The upper arm of a wire EDM hangs on a lift screw, which a gear motor turns through a belt. We need the plate on the column's top that carries screw and motor. Millimetres from the middle of the column's front edge, at its top; y runs back, z up.

- The column's top is 232 wide and 172 deep, with an opening at x ±60, y 20 to 132, and a notch for the motor in its back edge, at x ±50, y 152 to 172.
- The screw stands at y 42. Its 7204 bearing, 20 x 47 x 14, has its underside at z 8, and is pulled down with up to 3500 N.
- The motor hangs at y 198.7 with its face at z 0: spigot 36, four M5 threads 12 deep on a 94 circle. 
- The belt needs 6 of take-up along y.
- A hood leaves room for x ±114 and y 0 to 242.5.
- The plate also takes M4 screws: four from above for the bearing's cap, on a 57 circle round the screw; two from above for the bar that carries the lift's bellows, at x ±70, y 9; and two in its back edge for the hood, at x ±80, z 5.
- 50 a year.

The plate must hold a pulling screw and let the motor shift, over an opening 120 mm wide. I mill it from S235 plate and paint it.

It is 22 mm thick round the screw. The bearing drops into a 47 mm bore, 14 mm deep, flush with the top. The ledge left by the 40 mm hole below takes 3500 / (π/4 x (47² - 40²)) = 7 N/mm². With 101 mm of width beside the bore, the plate bends at 3500 x 120/4 / (101 x 22²/6) = 13 N/mm². Four M10 screws stand at x ±94, clear of the opening.

Behind y 149 the plate steps down to 10 mm, so M5 x 20 screws get 10 mm of thread in the motor.

Spigot and motor screws sit in slots with 6 mm of travel along y, which tension the belt.

The model, in FreeCAD:

```python
"""Lift plate. Carries the screw's 7204, and the gear motor in slots that tension the belt"""

import math
import FreeCAD as App
import Part
from FreeCAD import Vector

SHEET = 1.52
CAP_CIRCLE = 57
COLUMN_W, COLUMN_D = 232, 172
HOOD_BACK = 244
HOOD_LIP = 60
BELLOWS_FRAME = 2
LIFT_SCREW_Y = 42
LIFT_PLATE_D = 242
LIFT_PLATE_T = 22
LIFT_SHELF_T = 10
LIFT_BEARING_Z = 8
LIFT_MOTOR_SPIGOT = 36
BELT_SPAN, TAKE_UP = 156.7, 6  # of a belt 465 long

BEARING_204 = (20, 28.6, 47, 14)
SHOULDER_204 = 40
PITCH = {3: 0.5, 4: 0.7, 5: 0.8, 6: 1, 8: 1.25, 10: 1.5, 12: 1.75, 16: 2, 20: 2.5}
CLEARANCE = {3: 3.4, 4: 4.5, 5: 5.5, 6: 6.6, 8: 9, 10: 11, 12: 13.5, 16: 17.5}
BACK = Vector(0, 1, 0)
UP = Vector(0, 0, 1)
CORNERS = (45, 135, 225, 315)


def wide(size, middle=0):
    return middle - size / 2, middle + size / 2


def grid(xs, ys, zs):
    """All points with these coordinates; a single number stands for itself."""
    xs, ys, zs = (v if isinstance(v, (tuple, list)) else (v,) for v in (xs, ys, zs))
    return [Vector(x, y, z) for x in xs for y in ys for z in zs]


def polar(circle, angles):
    return [(circle / 2 * math.cos(math.radians(a)), circle / 2 * math.sin(math.radians(a))) for a in angles]


def slab(xs, ys, zs):
    return Part.makeBox(xs[1] - xs[0], ys[1] - ys[0], zs[1] - zs[0], Vector(xs[0], ys[0], zs[0]))


def slot(width, x, y):
    """A slot through the shelf, as long as the belt's take-up along y."""
    r, a = width / 2, TAKE_UP / 2
    p1, p2 = Vector(x + r, y + a, 0), Vector(x - r, y + a, 0)
    p3, p4 = Vector(x - r, y - a, 0), Vector(x + r, y - a, 0)
    wire = Part.Wire([
        Part.Arc(p1, Vector(x, y + a + r, 0), p2).toShape(),
        Part.LineSegment(p2, p3).toShape(),
        Part.Arc(p3, Vector(x, y - a - r, 0), p4).toShape(),
        Part.LineSegment(p4, p1).toShape(),
    ])
    return Part.Face(wire).extrude(Vector(0, 0, LIFT_SHELF_T))


def drill(d, depth, points):
    """Clearance holes, down from these points."""
    return [Part.makeCylinder(CLEARANCE[d] / 2, depth, point, -UP) for point in points]


def tap(d, length, grip, points, out):
    """Threads, with room for the lead of the tap. The screws pass `grip` before their thread."""
    return [Part.makeCylinder(d / 2, length - grip + 3.5 * PITCH[d], point, -out) for point in points]


LIFT_MOTOR_Y = LIFT_SCREW_Y + BELT_SPAN
BELLOWS_BAR_H = HOOD_LIP - BELLOWS_FRAME - LIFT_PLATE_T
LIFT_MOTOR_HOLES = polar(94, CORNERS)

width, back = wide(COLUMN_W - 8), HOOD_BACK - SHEET
plate = slab(width, (back - LIFT_PLATE_D, back), (0, LIFT_PLATE_T))
plate = plate.cut(slab(width, (LIFT_MOTOR_Y - 50, HOOD_BACK), (LIFT_SHELF_T, LIFT_PLATE_T)))

# Bearing seat and shoulder
plate = plate.cut(Part.makeCylinder(BEARING_204[2] / 2, LIFT_PLATE_T - LIFT_BEARING_Z, Vector(0, LIFT_SCREW_Y, LIFT_BEARING_Z)))
plate = plate.cut(Part.makeCylinder(SHOULDER_204 / 2, LIFT_PLATE_T, Vector(0, LIFT_SCREW_Y, 0)))

# Motor spigot and screws
slots = [slot(LIFT_MOTOR_SPIGOT + 0.4, 0, LIFT_MOTOR_Y)]
slots += [slot(CLEARANCE[5], x, LIFT_MOTOR_Y + y) for x, y in LIFT_MOTOR_HOLES]
plate = plate.cut(slots)

# Lift plate screws
holes = drill(10, LIFT_PLATE_T, grid(wide(COLUMN_W - 44), (30, COLUMN_D - 40), LIFT_PLATE_T))
# Bearing cap screws
holes += tap(4, 12, 5, [Vector(x, LIFT_SCREW_Y + y, LIFT_PLATE_T) for x, y in polar(CAP_CIRCLE, CORNERS)], UP)
# Hood screws
holes += tap(4, 10, SHEET, grid(wide(160), back, LIFT_SHELF_T / 2), BACK)
# Bellows top screws
holes += tap(4, 45, BELLOWS_BAR_H + BELLOWS_FRAME, grid(wide(140), 9, LIFT_PLATE_T), UP)

result = plate.cut(holes)
Part.show(result)
```
